Grit-bearing drinking water at 1 to 43 °C must be held back by the soft face of a check valve's flap. The flap is glass-filled PPS, 148.4 mm across. Its underside has a recess 143.4 mm wide and 1.8 mm deep, with 1 degree of draft, inside a flat rim. On the hinge side a tongue 26 mm wide runs on past the rim, flush with the underside; opposite, the flap ends in a straight edge 26 mm long, 73.9 mm from its centre at the underside. It swings up on a pin 84 mm from its centre and 14.3 mm above the underside; the pin's play and the slot that it sits in let the flap shift by 0.5 mm toward its straight edge as it swings. The seat is a raised lip: a flat land from 126 to 128 mm in diameter, a 2 mm radius inside it and a 13 degree flank outside it. Back pressure pushes flap and lip together with 15 kN, and with 30 kN at proof; when the valve is merely shut, a light spring does so. From the flap's centre there is room out to a radius of 80 mm, but only to 75.5 mm on the side opposite the hinge, where spring coils stand. 3,000 are needed yearly.

A light spring must make the joint tight, so the face has to be soft; silicone also suits drinking water. It is pressed and cured onto the primed flap, which stands in the mould as an insert. Bonding leaves no screw or clamp ring in the flow.

Over the lip the layer is 3 mm thick: 1.8 mm fills the recess and 1.2 mm runs on over the rim. The even thickness there gives the same softness all round the seat. At 15 kN I estimate that the lip sinks in by a little over 1 mm, and the rubber spreads onto the radius and flank. At proof it comes near its breaking stretch, so the first samples must be inspected after that test.

The disc is 149.4 mm across, 0.5 mm beyond the rim except under the hinge tongue and at the flap's straight edge, which keeps the flash at the outer edge. Opposite the hinge it is cut straight at 74 mm from the centre, 1.5 mm short of the coils when shut. As the flap swings up, this edge moves out by 0.8 mm, and by 0.5 mm more if the hinge's slot and play are taken up. It then passes the coils with only 0.2 mm to spare, which the first samples must confirm. It reaches only 0.1 mm beyond the flap's straight edge and leaves the two corners there bare by up to 0.4 mm, so flash must be trimmed there.

The model, in CadQuery:

```python
"""Seal facing. The flap's underside is at z = 3.2 and the sealing face below it at z = 2; the hinge lies toward -y."""

from math import radians, tan
import cadquery as cq

DRAFT = 1
SLOPE = tan(radians(DRAFT))
DISC_Z = 3.2
NOSE_Y = 73.5  # the flap's free edge, at its top
FACING_D, FACING_Z = 149.4, 2
FACING_T, BED_D = 3, 143.4  # the facing's thickness over the lip, and the recess's width at its mouth
BED_Z = FACING_Z + FACING_T


def make_bed(low, high, play=0):
    """The recess in the flap's underside, between two heights."""
    return (
        cq.Workplane("XY", origin=(0, 0, low))
        .circle((BED_D - play) / 2 - (low - DISC_Z) * SLOPE)
        .extrude(high - low, taper=DRAFT)
    )


beyond_nose = cq.Workplane("XY", origin=(0, NOSE_Y + 0.5, FACING_Z)).box(
    FACING_D, FACING_D, DISC_Z - FACING_Z, centered=(True, False, False)
)

facing = (
    cq.Workplane("XY", origin=(0, 0, FACING_Z))
    .circle(FACING_D / 2)
    .extrude(DISC_Z - FACING_Z)
    .cut(beyond_nose)
    .union(make_bed(DISC_Z, BED_Z))
)

result = facing
```
